- Holds a joint motor's stator and the shaft's rear bearing; 3,000 a year.
- Datum: the reducer's clamping face, z toward the rear.
- Housing: bore 147, seat at z 6 with an opening of 123. Twelve M5 on a 132 circle, first at 15°, clamp reducer and carrier; 4 mm dowel at (−66, 0).
- Stator: 115 across, z 8.5 to 41.5; windings, 109.4 across, reach 6.5 beyond each end. Air gap to the rotor 0.6. Peak 8.6 N m.
- Bearing: 37 x 4, front at z 49.5, with 0.5 of axial float.
- Brake on z 55.5: three M4 on a 74 circle at 0°, 120°, 240°.
- Encoder bracket: bore 97, foot at z 54, three M3 on a 104 circle at 45°, 165°, 285°; 2 mm dowel at radius 54.4, 225°.
- Motor leads leave at 143°.
- Reducer grease must stay out; motor heat must get away.

The rotor runs 0.6 mm from the stator, so stator bore and bearing seat must share one centre. I turn both from the front in one clamping, in 6061, which also leads the motor's heat into the housing.

The piece is a cup with a 6 mm flange that the reducer clamps. Its wall round the stator is 3 mm. The bore has 0.03 a side for the bond, which is hardly loaded: 8.6 N m at 57.5 mm is 150 N. A shoulder behind the stack sets its depth, and the rear winding has 1 mm round it.

The bearing's pocket is 4.5 deep, for the float, with a 1.5 lip behind. A step 1.2 deep in the front face takes a 1.5 mm O-ring against the grease. At the rear a short pilot centres the encoder bracket, and a 10 mm hole passes the leads.

The model, in FreeCAD:

```python
"""Large motor carrier. The cup that holds the stator and the shaft's rear bearing; its flange is piloted and dowelled in the housing, and clamped by the reducer.
Here z also runs toward the rear, but the reducer's clamping face, the brief's datum, lies at z = -27: add 27 for the brief's heights."""

import math
import FreeCAD as App
import Part
from FreeCAD import Vector

FIT = 0.02  # a side, off every pilot and spigot
MILLED_FIT = 0.04  # a side, off the spigots that go into milled sockets
BOND = 0.03  # a side, in bonded seats
LEAD = 0.5  # lead-in chamfer
RUN_GAP = 1  # between a housing's mouth and the next link
PIN = (4, 8)
SMALL_PIN = (2, 6)
CLEARANCE = {2.5: 2.9, 3: 3.4, 4: 4.5, 5: 5.5, 6: 6.6, 8: 9, 10: 11}
BRACKET_ANGLES = (45, 165, 285)  # encoder bracket to carrier
BRAKE_ANGLES = (0, 120, 240)
READER_ANGLE = 225
GEAR_SCREWS = 12
BEARING_WIDTH, BEARING_FLOAT, BEARING_LIP = 4, 0.5, 1.5  # the float takes up the stack's scatter
BRACKET_PILOT = 1.5
ORING_CORD, ORING_STEP = 1.5, 1.2

mouth, sink = 79, 0
gear_r, gear_length, gear_bolts, gear_screw, gear_out_length = 73.5, 32, 66, (5, 50), 19
motor_r, motor_stack, motor_winding, motor_rim, motor_setback, motor_lead_hole = 57.5, 33, 6.5, 2.8, 2, 10
brake_bolts, brake_screw = 37, (4, 20)
carrier_r, carrier_flange, bearing = 60.5, 6, 18.5
bracket_bore, bracket_screws = 48.5, 52
lead_angle = 143

# the heights of its stack
flange_top = RUN_GAP - mouth
out_z = flange_top - sink
race_z = out_z + gear_out_length
gear_z = race_z + gear_length
seat_z = gear_z + carrier_flange
stack_z = gear_z + motor_setback + motor_winding
stack_top = stack_z + motor_stack
floor_z = stack_top + motor_winding + 1.5
back_z = floor_z + BEARING_WIDTH + BEARING_FLOAT + BEARING_LIP
foot_z = back_z - BRACKET_PILOT
winding_room = motor_r - motor_rim + 1
lead_r = winding_room - motor_lead_hole / 2 - 0.2


def polar(r, angle, z=0):
    return Vector(r * math.cos(math.radians(angle)), r * math.sin(math.radians(angle)), z)


def broken(corners):
    """An outline from its corners; a third number chamfers that corner."""
    points = []
    for before, corner, after in zip(corners[-1:] + corners, corners, corners[1:] + corners[:1]):
        if len(corner) == 2:
            points.append(corner)
            continue
        for other in (before, after):
            share = corner[2] / math.dist(corner[:2], other[:2])
            points.append(tuple(c + (o - c) * share for c, o in zip(corner[:2], other[:2])))
    return points


def half_section(corners):
    """The face of a round piece, from (radius, z) corners."""
    points = [Vector(r, 0, z) for r, z in broken(corners)]
    return Part.Face(Part.makePolygon(points + points[:1]))


def carrier_corners():
    flange, pilot, stator, lip_z = gear_r - MILLED_FIT, bracket_bore - FIT, motor_r + BOND, back_z - BEARING_LIP
    groove = motor_r + 1 + ORING_CORD
    return [(groove, gear_z), (flange, gear_z, LEAD), (flange, seat_z, LEAD), (carrier_r, seat_z), (carrier_r, foot_z, LEAD), (pilot, foot_z), (pilot, back_z, 0.3),
            (bearing - 1, back_z), (bearing - 1, lip_z), (bearing + FIT, lip_z), (bearing + FIT, floor_z, LEAD),
            (winding_room, floor_z), (winding_room, stack_top), (stator, stack_top), (stator, gear_z + ORING_STEP, LEAD),
            (groove, gear_z + ORING_STEP)]


carrier = half_section(carrier_corners()).revolve(Vector(0, 0, 0), Vector(0, 0, 1), 360)

holes = []
for i in range(GEAR_SCREWS):
    angle = (i + 0.5) * 360 / GEAR_SCREWS
    holes.append(Part.makeCylinder(CLEARANCE[gear_screw[0]] / 2, carrier_flange, polar(gear_bolts, angle, gear_z)))
for d, r, angles in ((3, bracket_screws, BRACKET_ANGLES), (brake_screw[0], brake_bolts, BRAKE_ANGLES), (motor_lead_hole, lead_r, [lead_angle])):
    for a in angles:
        holes.append(Part.makeCylinder(d / 2, back_z - floor_z, polar(r, a, floor_z)))
carrier_pin = Vector(-gear_bolts, 0, gear_z)
holes.append(Part.makeCylinder((PIN[0] + FIT) / 2, carrier_flange, carrier_pin))
bracket_pin = polar(winding_room - 1.3, READER_ANGLE, floor_z)
holes.append(Part.makeCylinder(SMALL_PIN[0] / 2, foot_z - floor_z, bracket_pin))

result = carrier.cut(holes)
Part.show(result)
```
